The motor of a wood drilling machine rides on a long steel box that is raised by a handwheel. This piece closes the box's rear end and the rear part of its underside, and carries the handwheel's bearing.

- Datum: the handwheel shaft's axis at the box's rear outer face.
- Side plates: 112 mm apart inside. Their lower edges are 88 mm below the datum at the rear and fall 3.5 degrees toward the front.
- Top plate: 10 mm thick, upper face 72 mm above the datum, ending 4 mm short of the rear face.
- The shaft is 20 mm thick where it passes through.
- The bearing unit sits on the rear face with two M6 bolts, 26.5 mm either side of the axis. Nobody can hold a nut inside.
- Gears go in from below: leave the underside open from 230 mm forward of the datum.
- The bearing pushes sideways with up to 140 N.
- Wood dust; 300 a year.

Rear wall and floor are one bent sheet, which saves a weld along the corner and stiffens the box. It is S235, 4 mm thick, laser-cut and bent once at an inside radius of one thickness. It is 112 mm wide, to fit between the side plates, and its floor follows their 3.5 degree slope, so both long edges can be welded.

The wall runs up behind the top plate to its upper face, which gives a seam there too. The floor ends 200 mm forward of the rear face and leaves the front open for the gears.

A 24 mm hole gives the 20 mm shaft 2 mm of room all round, so the bearing alone locates it. Two 8 mm holes lie under M6 weld nuts on the inside, since no spanner reaches there. The 140 N is small for two M6 bolts in 4 mm sheet. The piece is powder coated after welding, with the bearing's seat masked.

The part in FreeCAD (millimetres):

```python
"""Knee back. The rear wall and the floor, which stays open under the gears.

The knee is the long box. The origin lies midway between its side plates, 380 mm forward of the brief's datum
and 111 mm below it; y points to the rear and z up.
"""

from math import cos, radians, sin, tan
import FreeCAD as App
import Part
from FreeCAD import Vector

WALL = 4  # the sheet's thickness, and the bend's inside radius
KNEE_W, KNEE_FRONT, KNEE_BACK, KNEE_TOP, KNEE_LOW, KNEE_SLOPE = 120, 385, 765, 712, 529, 3.5
KNEE_L = KNEE_BACK - KNEE_FRONT
KNEE_H = KNEE_TOP - KNEE_LOW
APEX_Z = 640
FLANGE_BOLTS = (-26.5, 26.5)

angle = radians(KNEE_SLOPE)
slope = tan(angle)
half = WALL / 2

# Corners of the bend, and the square-cut front end of the sloping floor
outer = (KNEE_L, KNEE_L * slope + half - half / cos(angle))
inner = (KNEE_L - WALL, (KNEE_L - WALL) * slope + half + half / cos(angle))
end_y, end_z = 180, 180 * slope + half
dy, dz = half * sin(angle), half * cos(angle)


def fillet_at(shape, corner, radius):
    point = Vector(0, *corner)
    edge = min(shape.Edges, key=lambda e: e.CenterOfMass.distanceToPoint(point))
    return shape.makeFillet(radius, [edge])


profile = [
    (KNEE_L, KNEE_H),
    (KNEE_L - WALL, KNEE_H),
    inner,
    (end_y - dy, end_z + dz),
    (end_y + dy, end_z - dz),
    outer,
]
half_width = KNEE_W / 2 - WALL
points = [Vector(-half_width, y, z) for y, z in profile]
back = Part.Face(Part.makePolygon(points + points[:1])).extrude(Vector(2 * half_width, 0, 0))
back = fillet_at(back, inner, WALL)
back = fillet_at(back, outer, 2 * WALL)

holes = [
    Part.makeCylinder(diameter / 2, WALL, Vector(x, KNEE_L, APEX_Z - KNEE_LOW), Vector(0, -1, 0))
    for x, diameter in [(0, 24)] + [(x, 8) for x in FLANGE_BOLTS]
]

result = back.cut(holes)
Part.show(result)
```
